- Turns in a quadcopter motor and carries the bell and the propeller at up to 20,000 rpm. Mass counts.
- Heights are from the motor's mounting face.
- Two bearings, 5 mm bore, inner rings 6.9 mm outside: at 1 to 6 mm and 10 to 15 mm. The upper ring is fixed on the shaft; the lower must slide, so that an O-ring can preload the pair.
- Bell: hub bore 6.00 mm, from 16.5 to 20.5 mm, pushed on from above.
- Propeller: 7 mm high, bore 5.1 mm, on top of the hub, under a 6 mm high M5 lock nut.
- Below: a collar on an M3 screw, which enters 4 mm, closes against the shaft's end at 0.2 mm.
- Loads: 18 N pull, 0.3 N m, and up to 1.6 N m of drag from the lock nut.
- 2,000 a year.

Titanium grade 5 weighs a little over half as much as steel. The shaft is turned, then journal and hub seat are ground, as their fits are a few hundredths of a millimetre or less.

The journal is 5.00 mm under the upper bearing and 4.99 mm below 9.5 mm, so the lower ring slides. A 6.8 mm shoulder at 15 mm touches only the upper inner ring. Above it a 7.8 mm flange meets the hub's underside, so the propeller nut clamps propeller and bell against it. The hub seat is 6.03 mm, a press fit, wetted with retaining compound against the nut's drag.

The M5 thread runs from 25 to 35.5 mm; the nut sits at 27.5 to 33.5 mm. The lower end is tapped M3, 6 mm deep.

The weak spot is the tip, which has a 2.5 mm hole. There 1.6 N m makes 1,600/10.8 = 148 MPa of shear, against about 160 at yield in titanium grade 2. But that is the drag alone, and tightening comes on top. To drive 0.3 N m by friction of 0.2 at a radius of 4.5 mm, the nut must clamp with about 330 N, which adds some 0.17 N m in the thread: 1,770/10.8 = 164 MPa, past yield with nothing in reserve. So the shaft is of grade 5, which yields at about 480 MPa in shear, 2.9 times the load, and weighs no more. It is slower to turn and tap than grade 2.

The model, in build123d:

```python
"""Motor shaft, titanium grade 5."""

from build123d import *

UP = (Align.CENTER, Align.CENTER, Align.MIN)
DOWN = (Align.CENTER, Align.CENTER, Align.MAX)
COLUMN_TOP = 15
BEARING_BORE = 5
BEARING_W = 5
BEARING_ZS = (1, COLUMN_TOP - BEARING_W)
HUB_Z = 16.5
SEAT_Z = 20.5
JOURNAL_D, FLANGE_D, SHAFT_SEAT_D, SHAFT_TOP = BEARING_BORE, 7.8, 6.03, 35.5  # journal and seat are ground
SLIP_D, SLIP_TOP = BEARING_BORE - 0.01, BEARING_ZS[1] - 0.5  # below the upper bearing the journal is a slip fit, on which the lower one floats
SHOULDER_D, FLANGE_Z = 6.8, 15.4  # the shoulder touches the inner ring only
SHAFT_TAP = 6
SHAFT_DRILL = 8
SHAFT_HOLLOW = 6
O_RING_GAP = 0.8
SHAFT_Z = BEARING_ZS[0] - O_RING_GAP
SHAFT_JOURNAL = ((SLIP_D / 2 - 0.3, SHAFT_Z), (SLIP_D / 2, SHAFT_Z + 0.3), (SLIP_D / 2, SLIP_TOP), (JOURNAL_D / 2, SLIP_TOP), (JOURNAL_D / 2, COLUMN_TOP),
                 (SHOULDER_D / 2, COLUMN_TOP), (SHOULDER_D / 2, FLANGE_Z), (FLANGE_D / 2, FLANGE_Z))
SHAFT_NOSE = ((FLANGE_D / 2, HUB_Z), (SHAFT_SEAT_D / 2, HUB_Z), (SHAFT_SEAT_D / 2, SEAT_Z - 0.7), (SHAFT_SEAT_D / 2 - 0.2, SEAT_Z - 0.2), (2.5, SEAT_Z - 0.2),
              (2.5, SHAFT_TOP - 0.6), (1.9, SHAFT_TOP))

with BuildPart() as shaft:
    with BuildSketch(Plane.XZ):
        Polygon((0, SHAFT_Z), *SHAFT_JOURNAL, *SHAFT_NOSE, (0, SHAFT_TOP), align=None)
    revolve(axis=Axis.Z)
    with Locations((0, 0, SHAFT_Z)):  # M3 for the retaining screw
        Cylinder(1.5, SHAFT_TAP, align=UP, mode=Mode.SUBTRACT)
        Cylinder(1.25, SHAFT_DRILL, align=UP, mode=Mode.SUBTRACT)
    with Locations((0, 0, SHAFT_TOP)):
        Cylinder(1.25, SHAFT_HOLLOW, align=DOWN, mode=Mode.SUBTRACT)

result = shaft.part
```
